Please close a small lamp house at its top, sides and rear.

Datum: the base plate's top, z = 0, and the vertical beam axis; y runs to the rear.
- Two blocks inside, 55.2 mm wide, have M3 threads in both sides at z = 5.5, y = 30 and y = −64.5.
- The tallest part inside reaches z = 65. The rearmost is at y = 35.
- The front is closed by a plate, 58 wide, whose rear face is at y = −70 and whose top is at z = 68.
- Washers on the base begin 30.5 from the centre line. The base ends at y = 45.

The bay's air must pass through the sides and rear. No opening may pass a 12 mm probe, and the top stays closed. The lamp gives off 0.12 W. The cover carries no load but handling, and comes off for service. Avoid glare inside. 200 a year, with no money for a press tool.

Without a press tool, a laser-cut blank with three bends is the natural form. 5052-H32 takes a bend radius of one thickness, and black anodising cuts glare.

The sheet is 1.21 thick. At 58 wide outside, the cover slips over the blocks with 0.2 each side and matches the front plate. At 67 high it clears the tallest part by 0.8. It ends at y = 44, on the base.

Sides and rear fold down from the top. The rear wall tucks between the side walls with 0.2 gaps, and open reliefs at the corners keep the bends from tearing. Four 3.6 holes take the M3 screws.

The vents are 6 across at a pitch of 10: sixty in each side and twenty-five in the rear, about 4,100 mm² in all, less those that lie against the blocks. They stop a 12 mm probe easily. The top row lies only 1.1 from the bend, which would pull the holes oval, so it is drilled after bending.

CAD program (FreeCAD, mm):

```python
"""Cover."""

import FreeCAD as App
import Part
from FreeCAD import Vector

HOUSE_W, HOUSE_H, HOUSE_BACK, HOUSE_FRONT = 58, 67, 44, -70
COVER_T, COVER_GAP = 1.21, 0.2
VENT_D, VENT_PITCH, VENT_TOP, VENT_BACK = 6, 10, 60.5, 37
SIDE_VENTS = [(VENT_BACK - i * VENT_PITCH, VENT_TOP - j * VENT_PITCH) for j in range(6) for i in range(10)]
BACK_VENTS = [(i * VENT_PITCH, VENT_TOP - j * VENT_PITCH) for j in range(5) for i in range(-2, 3)]
COVER_SCREW_H = 5.5
BLOCK_TAP_Y = 30
BRIDGE_TAP_Y = -64.5
COVER_HOLE = 3.6


def folded(t, reach, height, length):
    """Sheet along +x, folded down at reach, bent at an inside radius of one thickness."""
    blocks = []
    for x, z, radius in ((reach, height, 2 * t), (reach - t, height - t, t)):
        block = Part.makeBox(x, length, z)
        corner = [e for e in block.Edges
                  if e.CenterOfMass.x > x - 1e-6 and e.CenterOfMass.z > z - 1e-6]
        blocks.append(block.makeFillet(radius, corner))
    return blocks[0].cut(blocks[1])


t, bend = COVER_T, 2 * COVER_T
side, back = (HOUSE_W - t) / 2, HOUSE_BACK - t / 2

# top and side walls
half = folded(t, HOUSE_W / 2, HOUSE_H, HOUSE_BACK - bend - HOUSE_FRONT)
side_fold = half.fuse(half.mirror(Vector(0, 0, 0), Vector(1, 0, 0)))
side_fold = side_fold.translated(Vector(0, HOUSE_FRONT, 0))

# top and back wall
back_w = HOUSE_W - 2 * bend
back_fold = folded(t, HOUSE_BACK, HOUSE_H, back_w)
back_fold = back_fold.rotated(Vector(0, 0, 0), Vector(0, 0, 1), 90)
back_fold = back_fold.translated(Vector(back_w / 2, 0, 0))

# the walls meet below open bend reliefs
wall_h = HOUSE_H - bend - t
walls = [Part.makeBox(t, 2 * bend, wall_h, Vector(x - t / 2, HOUSE_BACK - 2 * bend, 0))
         for x in (-side, side)]
wall_w = HOUSE_W - 2 * (t + COVER_GAP)
walls.append(Part.makeBox(wall_w, t, wall_h, Vector(-wall_w / 2, HOUSE_BACK - t, 0)))

cover = side_fold.multiFuse([back_fold] + walls).removeSplitter()

holes = [Part.makeCylinder(VENT_D / 2, 2 * HOUSE_W, Vector(-HOUSE_W, y, z), Vector(1, 0, 0))
         for y, z in SIDE_VENTS]
holes += [Part.makeCylinder(COVER_HOLE / 2, 2 * HOUSE_W, Vector(-HOUSE_W, y, COVER_SCREW_H), Vector(1, 0, 0))
          for y in (BLOCK_TAP_Y, BRIDGE_TAP_Y)]
holes += [Part.makeCylinder(VENT_D / 2, 2 * t, Vector(x, back - t, z), Vector(0, 1, 0))
          for x, z in BACK_VENTS]

result = cover.cut(holes)
Part.show(result)
```
